A 12 kg robot control box stands on two of these supports above a cart's tray. Each support rests on two insulating pads, 40 mm across, with M6 bolts 222 mm apart. The box's flat underside lies 87 mm above the pads and has two M6 threads 110 mm apart, centred between the bolts. Those threads can only be reached from below, by a driver through 16 mm holes in the tray. When the cart rolls over a sill, allow three times the weight, 177 N on each support. The yearly number is 400.

The screws into the box come from below, so the space under them must stay open. A top hat does that with one strip: 3 mm S235, 40 mm wide to match the pads, laser-cut and bent four times.

The crown is 180 mm long and 87 mm high. Its two 6.6 mm holes lie 56 mm inside the pads' bolts, where 89 N each gives at most 5 N m; less the hole, the strip sees up to 100 MPa.

The feet turn outward by 32 mm. Their holes lie 11 mm from the tips and 21 mm from the legs, which leaves room for a bolt head and a key from above. All bends have a 3 mm inside radius.

CAD program (build123d, mm):

```python
"""Box stand."""

import math
from functools import cache
from build123d import *

CLEAR = {2.5: 2.9, 3: 3.4, 4: 4.5, 5: 5.5, 6: 6.6, 8: 9, 12: 14}
EDGE = 0.5  # lead-in on turned corners
TRAY_Z = 113
SHEET = 3
INSULATOR_T = 5
UNIT_Z = TRAY_Z + SHEET + INSULATOR_T
BOX_X = -222
BOX_Z = 208
STAND_X, STAND_W, STAND_Y, STAND_L, STAND_FOOT, STAND_TOE, STAND_SCREWS = 152, 40, -210, 180, 32, 11, 110


def section(*points, edge=EDGE):
    """Half section about z through (diameter, z) points, with a lead-in on each square outside corner."""
    corners = [Vector(d / 2, 0, z) for d, z in points]
    turns = list(zip(corners[-1:] + corners[:-1], corners, corners[1:] + corners[:1]))
    sense = sum(b.cross(c).Y for _, b, c in turns)
    out = []
    for a, b, c in turns:
        before, after = b - a, c - b
        outside = before.normalized().cross(after.normalized()).Y * math.copysign(1, sense) > 0.99
        size = min(edge, 0.6 * min(before.length, after.length))
        if outside and b.X > 0 and size >= 0.25:
            out += [b - before.normalized() * size, b + after.normalized() * size]
        else:
            out.append(b)
    return Face(Wire.make_polygon(out))


def strip(plane, t, radius, *points):
    """Section of a sheet of thickness t, bent at an inside radius, along its middle line."""
    with BuildSketch(plane) as sketch:
        with BuildLine():
            FilletPolyline(*points, radius=radius + t / 2)
        trace(line_width=t)
    return sketch.sketch


def spun(*points):
    return Solid.revolve(section(*points, edge=0), 360, Axis.Z)


@cache
def bored(d, depth):
    return spun((0, 0), (d, 0), (d, -depth), (0, -depth))


def cut(tool, places):
    """Takes a hole's shape out of the piece being built, at each place."""
    add([tool.moved(place) for place in places], mode=Mode.SUBTRACT)


def stand_bolt_spots():
    return [(BOX_X + sx * STAND_X, STAND_Y + sy * (STAND_L / 2 + STAND_FOOT - STAND_TOE)) for sx in (-1, 1) for sy in (-1, 1)]


STAND_H = BOX_Z - UNIT_Z


def stand_line():
    leg, toe, mid = (STAND_L - SHEET) / 2, STAND_L / 2 + STAND_FOOT, SHEET / 2
    return (-toe, mid), (-leg, mid), (-leg, STAND_H - mid), (leg, STAND_H - mid), (leg, mid), (toe, mid)


@cache
def make_box_stand():
    with BuildPart() as stand:
        extrude(strip(Plane.YZ, SHEET, SHEET, *stand_line()), STAND_W / 2, both=True)
        cut(bored(CLEAR[6], SHEET), [Pos(0, side * STAND_SCREWS / 2, STAND_H) for side in (-1, 1)])
        cut(bored(CLEAR[6], SHEET), [Pos(0, y - STAND_Y, SHEET) for _, y in stand_bolt_spots()[:2]])
    return stand.part


result = make_box_stand()
```
